A universal joint on an ATV is greased once, for life. This seal closes the gap between each bearing cup and the cross. Datum: the cup's mouth.

- Cup: a nose 18.3 mm across runs 0.9 mm back from the mouth, then a groove 17.7 mm across and 1 mm wide. The cup's bore is 15.6 mm.
- Cross: a ground land 14 mm across passes into the cup. A flat shoulder, 16 mm across, faces the mouth at 2.5 mm.
- The cup rocks on the cross by up to 28 degrees either way, once a turn. The seal must stay fast on the cup.
- It goes on before the cup is pressed through a 20 mm bore, and must pass with it.
- Surplus grease may escape outward; water, mud and washer jets must stay out.
- -30 to +80 °C, lithium grease.
- 160,000 a year, as cheap as possible.

NBR withstands the grease and the temperatures, and a plain moulded ring with no metal insert is the cheapest form.

The skirt is 17.5 mm inside, so it stretches 4.6 % over the nose, and a bead of 16.9 mm snaps into the groove. That is 0.4 mm tight a side. The lips press by only 0.35 mm, so that the ring stays with the cup and slides on the cross.

There are two lips. The inner one is 12.5 mm across as moulded and runs on the 14 mm land. The nose pushes the ring out by 0.4 mm a side and the lip goes with it, to about 13.3 mm, which leaves a press of 0.35 a side. A lip moulded 13.3 mm across would come to about 14.1 on the cup and miss the land by some 0.05 mm a side. The dust lip reaches 2.85 mm from the mouth and bends against the shoulder at 2.5. Both end in 0.4 mm flats, which mould more cleanly than sharp edges. They give by bending, which keeps the drag low, and they can lift to let grease out.

Outside, the ring is 19.4 mm as moulded and tapers to 18.9 at the rim. Stretched on the cup it comes to about 20 mm and follows the cup through the bore.

The model, in CadQuery:

```python
"""Cup seal. Lies on the cup's mouth at z = 0, with a bead in the nose's groove. One lip presses on the land of the cross, and a dust lip bends on its shoulder."""

import cadquery as cq

CUP_EDGE = 0.4
CUP_BORE = 15.6
NOSE_D, NOSE_L, NOSE_GROOVE_D, NOSE_GROOVE_W = 18.3, 0.9, 17.7, 1  # the seal snaps over the cup's nose
SEAL_D, SEAL_RIM_D, SEAL_GAP, SEAL_GRIP = 19.4, 18.9, 2.5, 0.4  # as moulded; stretched over the nose, it stays fast on its cup and passes through the ear
LIP_ROOT, LIP_TIP, LIP_BENT = 0.9, 0.4, 0.35
LAND_D = 14

outer, skirt, bead = SEAL_D / 2, NOSE_D / 2 - SEAL_GRIP, NOSE_GROOVE_D / 2 - SEAL_GRIP
# The nose pushes the inner lip out by SEAL_GRIP, so it is moulded that much smaller
heel, lip, dust, low = CUP_BORE / 2 + LIP_TIP / 2, LAND_D / 2 - LIP_BENT - SEAL_GRIP, LAND_D / 2 + LIP_TIP, -SEAL_GAP - LIP_BENT
seal = (
    cq.Workplane("XZ")
    .polyline([
        (heel, 0), (lip, -LIP_ROOT + LIP_TIP / 2), (lip, -LIP_ROOT - LIP_TIP / 2), (heel + LIP_TIP, -LIP_ROOT),
        (dust, low + LIP_TIP), (dust, low), (dust + LIP_TIP, low), (outer, -LIP_ROOT),
        (SEAL_RIM_D / 2, NOSE_L + NOSE_GROOVE_W), (skirt + CUP_EDGE / 2, NOSE_L + NOSE_GROOVE_W),
        (bead, NOSE_L + NOSE_GROOVE_W / 2), (bead, NOSE_L), (skirt, NOSE_L), (skirt, 0),
    ])
    .close()
    .revolve(360, (0, 0), (0, 1))
)

result = seal
```
